Under each rear pair of rotors of a spraying drone hangs an atomizer. Design the main half of the hollow arm that carries it; a matching half closes it along the middle plane.

Heights are measured down the rotor's axis from the motor's mounting face. A fixed metal collar ends in a shoulder at 106 mm. Below that is a 24 mm spigot with a groove 21 mm across and 4 mm wide, centred at 117 mm. The atomizer's axis is parallel, 52 mm to the side. Its 42 mm body starts at 266 mm, has a groove 39 mm across and 3 mm wide, centred at 276 mm, and widens into a skirt at 313 mm, which must stay free.

A 10 mm hose and a 3.5 mm lead run inside from collar to atomizer. The atomizer weighs about 0.25 kg and sees 2 g, constant rotor shake, downwash and pesticide. It must come apart for cleaning. 40,000 a year.

A cranked tube can't be cored in one piece, but split along its middle plane each half draws straight out of a mould. I mould it in PA6-GF30 with a 2.2 mm wall, which thins to 1.8 mm where the arm swells, stiff enough for a load of only 5 N at 2 g.

The shell runs from 106 to 312 mm, between the collar's shoulder and the atomizer's skirt. It starts 32 mm across and swells to 50 mm round the atomizer. Most of the side step lies between 195 and 240 mm, and the bore stays wide enough for hose and lead side by side.

Five cross ribs do the gripping, three on the spigot and two on the atomizer. One of each group sits in a groove, so that nothing can slide out even if the grip loosens. The half stops 0.2 mm short of the middle plane, so the screws squeeze the ribs and not the edges. Four bosses, 10 mm high, take 2.9 mm tapping screws beside the two seats.

The model, in CadQuery:

```python
"""Lance shell."""

import math
import cadquery as cq

DRAFT = 1
BEARING_W = 12
BEARING_Z = (13, 45)
HUB_TOP = BEARING_Z[1] + BEARING_W
AXLE_NUT_T = 5
COLLAR_Z = HUB_TOP + AXLE_NUT_T
COLLAR_L = 44
SPIGOT_D = 24
LANCE_ROWS = [(106, 0, 16, 16), (136, 0, 16, 16), (195, 10, 17, 15), (240, 44, 19, 16), (254, 52, 25, 25), (312, 52, 25, 25)]
LANCE_SCREWS = [(-22, 121), (22, 121), (21, 284), (83, 284)]
ATOMIZER_X = LANCE_ROWS[-1][1]
ATOMIZER_D = 42
ATOMIZER_TOP = 266
CLAMP_GAP = 0.4


def oblong(w, h, r):
    return cq.Sketch().rect(w, h).vertices().fillet(r)


def posts(spots, d, z0, z1, draft=DRAFT):
    """Bosses or cored holes, d across at z0, that narrow toward z1."""
    return cq.Workplane("XY", origin=(0, 0, z0)).pushPoints(spots).circle(d / 2).extrude(z1 - z0, taper=draft)


GROOVE_AT = COLLAR_L + 9
GROOVE_W = 4
GROOVE_D = 21


def lance_body(inset):
    """x from the collar's axis toward the atomizer's, y down the rotor's axis from the motor's mounting face. With an inset it is the room inside, which runs past both ends."""
    sections = []
    for k, (y, x, long, wide) in enumerate(LANCE_ROWS):
        past = bool(inset) * ((k == len(LANCE_ROWS) - 1) - (k == 0))
        section = oblong(2 * (wide - inset), 2 * (long - 1.15 * inset), wide - inset - 1.5)
        sections.append(section.moved(cq.Location((0, x, y + past))))
    return cq.Workplane("ZX").placeSketch(*sections).loft(ruled=True)


def lance_fittings():
    """Ribs that grip the collar's spigot and the atomizer."""
    groove = COLLAR_Z + GROOVE_AT + GROOVE_W / 2
    seats = [(0, groove - 8, SPIGOT_D), (0, groove, GROOVE_D), (0, groove + 9, SPIGOT_D), (ATOMIZER_X, ATOMIZER_TOP + 10, ATOMIZER_D - 3), (ATOMIZER_X, ATOMIZER_TOP + 40, ATOMIZER_D)]
    ribs = (
        cq.Workplane("XY", origin=(0, 0, 26))
        .pushPoints([(x, y) for x, y, d in seats])
        .rect(56, 2.6)
        .extrude(CLAMP_GAP / 2 - 26, taper=DRAFT)
    )
    for x, y, d in seats:
        ribs = ribs.cut(cq.Workplane("XZ", origin=(x, y, 0)).circle(d / 2).extrude(2, both=True))
    return ribs.intersect(lance_body(1))


boss = 10
hole = 2.4

pads = []
for x, y in LANCE_SCREWS:
    middle = 0 if y < 200 else ATOMIZER_X
    pads.append((x - math.copysign(2.5, x - middle), y))

# everything above the parting plane
upper = cq.Workplane("XY", origin=(30, 209, CLAMP_GAP / 2)).box(200, 300, 50, centered=(True, True, False))

half = (
    lance_body(0)
    .union(cq.Workplane("XY").pushPoints(pads).placeSketch(oblong(15, 10, 4.5)).extrude(3, taper=DRAFT))
    .union(posts(LANCE_SCREWS, 7, 1, boss))
    .cut(lance_body(2.2))
    .intersect(upper)
    .union(lance_fittings())
    .cut(posts(LANCE_SCREWS, hole, 0, boss, draft=0.5))
)

result = half
```
